Visitors hear the robot through a small loudspeaker behind a field of holes in its plastic cover. The cover is pulled off sideways for service, and the loudspeaker has to stay behind.

Datum: x rearward from the wheel axle, y from the centreline (left negative), z from the floor, mm.

1. Loudspeaker: 44 mm rim, 38 mm cone, 26 deep, 70 g; two ears for M4, 58 apart on a level line.
2. Its axis is level, at x -214, z 356, and points left.
3. The cover's inner face is at y -282 there, its underside at z 383. Don't touch either.
4. The steel plate below has its top at z 292 and M4 threads at (-243,-236) and (-185,-236).
5. A computer begins at y -189.
6. 200 a year.

Since the cover leaves without the loudspeaker, the bracket stands on the plate. It is an angle of 2 mm galvanised sheet, folded once, 76 mm wide to take both ears.

The upright face is at y -272, about 10 mm from the cover, so the cover slides off freely and the sound path stays short. A 40 mm hole clears the cone and leaves a 2 mm land under the rim. The loudspeaker mounts from behind, and two pressed-in M4 nuts beside the hole take its screws.

The face ends at z 381, 2 mm under the cover. The foot runs 50 mm inward, to y -222, with two 4.5 mm holes that a key reaches from above.

CAD program (CadQuery, mm):

```python
"""Speaker bracket."""

import cadquery as cq

CLEAR = {3: 3.4, 4: 4.5, 5: 5.5, 6: 6.6, 8: 9, 10: 10.5}  # clearance holes
CLINCH = {4: (5.4, 7.9, 2), 5: (6.4, 8.7, 2), 6: (8.7, 11, 4)}  # self-clinching nuts: shank, body, height
SHEET = 2
LEDGE_Z = 292
GRILLE_X = -214
GRILLE_Z = 356
SPEAKER_Y, SPEAKER_D, SPEAKER_SCREW, SPEAKER_BRACKET = 272, 44, 29, (76, 50)

SPEAKER_FOOT_SCREWS = [(GRILLE_X + x, -SPEAKER_Y + 36) for x in (-SPEAKER_SCREW, SPEAKER_SCREW)]

width, foot = SPEAKER_BRACKET
top = GRILLE_Z + SPEAKER_D / 2 + 3

bracket = (
    cq.Workplane("YZ", origin=(GRILLE_X, 0, 0))
    .polyline([
        (-SPEAKER_Y, top),
        (-SPEAKER_Y, LEDGE_Z),
        (foot - SPEAKER_Y, LEDGE_Z),
        (foot - SPEAKER_Y, LEDGE_Z + SHEET),
        (-SPEAKER_Y + SHEET, LEDGE_Z + SHEET),
        (-SPEAKER_Y + SHEET, top),
    ])
    .close()
    .extrude(width / 2, both=True)
)
bracket = bracket.edges(
    cq.selectors.NearestToPointSelector((GRILLE_X, -SPEAKER_Y + SHEET, LEDGE_Z + SHEET))
).fillet(SHEET)
bracket = bracket.edges(
    cq.selectors.NearestToPointSelector((GRILLE_X, -SPEAKER_Y, LEDGE_Z))
).fillet(2 * SHEET)

speaker_holes = (
    cq.Workplane("XZ", origin=(0, -SPEAKER_Y, 0))
    .pushPoints([(GRILLE_X, GRILLE_Z)])
    .circle((SPEAKER_D - 4) / 2)
    .pushPoints([(GRILLE_X - SPEAKER_SCREW, GRILLE_Z), (GRILLE_X + SPEAKER_SCREW, GRILLE_Z)])
    .circle(CLINCH[4][0] / 2)
    .extrude(-SHEET)
)
foot_holes = (
    cq.Workplane("XY", origin=(0, 0, LEDGE_Z))
    .pushPoints(SPEAKER_FOOT_SCREWS)
    .circle(CLEAR[4] / 2)
    .extrude(SHEET)
)

result = bracket.cut(speaker_holes).cut(foot_holes)
```
